A motor unit bolts to the aft bulkhead of a rotationally moulded polyethylene hull with a 3.5 mm wall. Plastic alone won't hold its screws. Design the piece that does.

Datum: the motor's axis, with z = 0 on the bulkhead's wet face and the hull's inside at negative z. The unit's flange is 86 mm across and 7 mm thick, and bears on z = 0. Six M5 x 16 cap screws pass it on a 72 mm circle, the first at 30 degrees. Its O-ring groove runs from 51 to 59 mm diameter, and a 48 mm port must stay open. Inside, a round housing of about 105 mm bore limits the room.

The unit pushes with up to 230 N and twists with 2.3 N m. Sea water stands on the wet side, and nothing may leak past the screws. Each buoy takes two: 2,000 a year.

If the hull is moulded round a metal ring, the melt closes the back of every screw hole and no leak path is left. So this is a ring of 6061 aluminium, turned from tube, knurled, drilled and tapped in a jig, then anodised.

It runs from 62 to 82 mm diameter. That centres a 10 mm wide section on the screw circle, with at least 2 mm of metal on each side of an M5 thread as deep as the screw reaches, and keeps it 1.5 mm outside the O-ring groove. The flange lands metal to metal on the ring's face, so polyethylene doesn't creep under the screws.

A 16 mm screw through a 7 mm flange reaches 9 mm into the ring; 11 mm of thickness takes that with 2 mm to spare. A groove 1.5 mm wide and 0.5 mm deep round the rim lets the wall key in against pull. The back corners have R3, so that the melt flows round them. They leave a flat 4 mm wide, so the holes cut into them at the very back, behind the screws' ends.

CAD program (OpenSCAD, mm):

```openscad
// Port ring.  Its rim is knurled.

$fn = 96;

GROOVE_Z = -4;
GROOVE_W = 1.5;
GROOVE_DEPTH = 0.5;
FLANGE_PCD = 72;
FLANGE_SCREWS = 6;
// moulded into the bulkhead, round the port
RING_W = 10;
RING_T = 11;
RING_R = 3;

eps = 0.01;

module around(radius, count, start = 0) {
    for (k = [0 : count - 1])
        rotate([0, 0, start + 360 * k / count])
            translate([radius, 0, 0])
                children();
}

module flange_screws() {
    around(FLANGE_PCD / 2, FLANGE_SCREWS, 30)
        children();
}

module ring_profile() {
    rim = FLANGE_PCD / 2 + RING_W / 2;
    bore = FLANGE_PCD / 2 - RING_W / 2;

    difference() {
        hull() {
            translate([bore, -RING_R])
                square([RING_W, RING_R]);
            for (r = [bore + RING_R, rim - RING_R])
                translate([r, -RING_T + RING_R])
                    circle(r = RING_R);
        }
        // the wall runs into its groove
        translate([rim - GROOVE_DEPTH, GROOVE_Z - GROOVE_W])
            square([GROOVE_DEPTH + eps, GROOVE_W]);
    }
}

module ring_blank() {
    rotate_extrude($fn = 192)
        ring_profile();
}

difference() {
    ring_blank();
    flange_screws()
        translate([0, 0, -RING_T - eps])
            cylinder(r = 2.5, h = RING_T + 2 * eps);
}
```
